Please draw up the outer tank of an upright hydraulic jack, 3,000 a year. It holds the oil round the cylinder and is clamped from above by a cap.

Heights are from the base's deck, on which the tank stands.

- Base: a 106 mm spigot rises to 15 mm, with a 3 mm O-ring in it that seals inside the tank. The ring must not be cut in assembly.
- Cylinder: 76.2 mm outside up to 143 mm, then a 68 mm neck up to 164 mm, on the same axis.
- Cap: a 75 mm skirt comes down through the tank's top. A flat seal, 75 x 81 mm, lies on the tank at 165 mm.
- Carrying handle: hung on two studs resistance-welded at 137 mm, on opposite sides.
- Filler: a rubber plug that snaps into an 8 mm hole.

The ram needs 0.41 litre above the spigot. Stay within 113 mm diameter, as the handle swings round it. The oil is at no pressure. It gets knocked about.

A tube with a welded top would need an oil-tight seam on every tank. One deep-drawn cup has none, and 3,000 a year carries the tools. DC01 is a drawing steel and takes the welded studs. The cup is deeper than it is wide, so it needs several draws.

It is 111 mm outside with a 2.28 mm wall, which leaves 0.2 mm a side round the spigot. The top closes in through a generous 36 mm shoulder and a 7 mm radius to a flat 81 mm across, just what the cap's seal covers. The hole in it is 75.4 mm, for the skirt.

The 8 mm filler hole is at 130 mm, still on the straight wall. The ring of space round the cylinder is 4,340 mm², so filled to the hole's lower edge it holds 0.48 litre above the spigot, against 0.41 needed.

The rim is faced after drawing and given a 20° lead-in inside, about 2.5 mm long, which eases the O-ring in.

The part in FreeCAD (millimetres):

```python
"""Reservoir shell."""

import FreeCAD as App
import Part
from FreeCAD import Vector
from math import atan2, cos, pi, sin, sqrt

SHELL_D = 111
SHELL_T = 2.28
SHELL_H, SHOULDER_R, CROWN_R, CROWN_D, SHELL_HOLE = 165, 36, 7, 81, 75.4
SHELL_MOUTH = [(SHELL_D - 2 * SHELL_T + 1.8, 0), (SHELL_D - 2 * SHELL_T - 0.4, 3)]  # 20 degree lead-in for the O-ring
FILLER_D, FILLER_Z = 8, 130


def shell_form(inset):
    """The drawn cup, solid, with its surface set in from the outside by inset."""
    r, reach = SHELL_D / 2, SHOULDER_R - CROWN_R
    across = CROWN_D / 2 - (r - SHOULDER_R)
    rise = sqrt(reach**2 - across**2)
    centre = Vector(r - SHOULDER_R, 0, SHELL_H - CROWN_R - rise)
    crown_centre = centre + Vector(across, 0, rise)
    angle = atan2(rise, across)

    def on_arc(middle, radius, a):
        return middle + Vector(radius * cos(a), 0, radius * sin(a))

    shoulder_r, crown_r = SHOULDER_R - inset, CROWN_R - inset
    blend = on_arc(centre, shoulder_r, angle)
    crown = Vector(CROWN_D / 2, 0, SHELL_H - inset)
    wall_top = Vector(r - inset, 0, centre.z)
    wall_foot = Vector(r - inset, 0, 0)
    top = Vector(0, 0, SHELL_H - inset)
    origin = Vector(0, 0, 0)

    profile = Part.Wire([
        Part.LineSegment(origin, top).toShape(),
        Part.LineSegment(top, crown).toShape(),
        Part.Arc(crown, on_arc(crown_centre, crown_r, (angle + pi / 2) / 2), blend).toShape(),
        Part.Arc(blend, on_arc(centre, shoulder_r, angle / 2), wall_top).toShape(),
        Part.LineSegment(wall_top, wall_foot).toShape(),
        Part.LineSegment(wall_foot, origin).toShape(),
    ])
    return Part.Face(profile).revolve(origin, Vector(0, 0, 1), 360)


shell = shell_form(0).cut(shell_form(SHELL_T))

(mouth_d, mouth_z), (throat_d, throat_z) = SHELL_MOUTH
shell = shell.cut(Part.makeCone(mouth_d / 2, throat_d / 2, throat_z - mouth_z))

shell = shell.cut(Part.makeCylinder(SHELL_HOLE / 2, SHELL_H + 2, Vector(0, 0, -1)))

filler = Part.makeCylinder(FILLER_D / 2, 2 + 2 * SHELL_T, Vector(0, SHELL_D / 2 + 2, FILLER_Z), Vector(0, -1, 0))
shell = shell.cut(filler)

result = shell.removeSplitter()
Part.show(result)
```
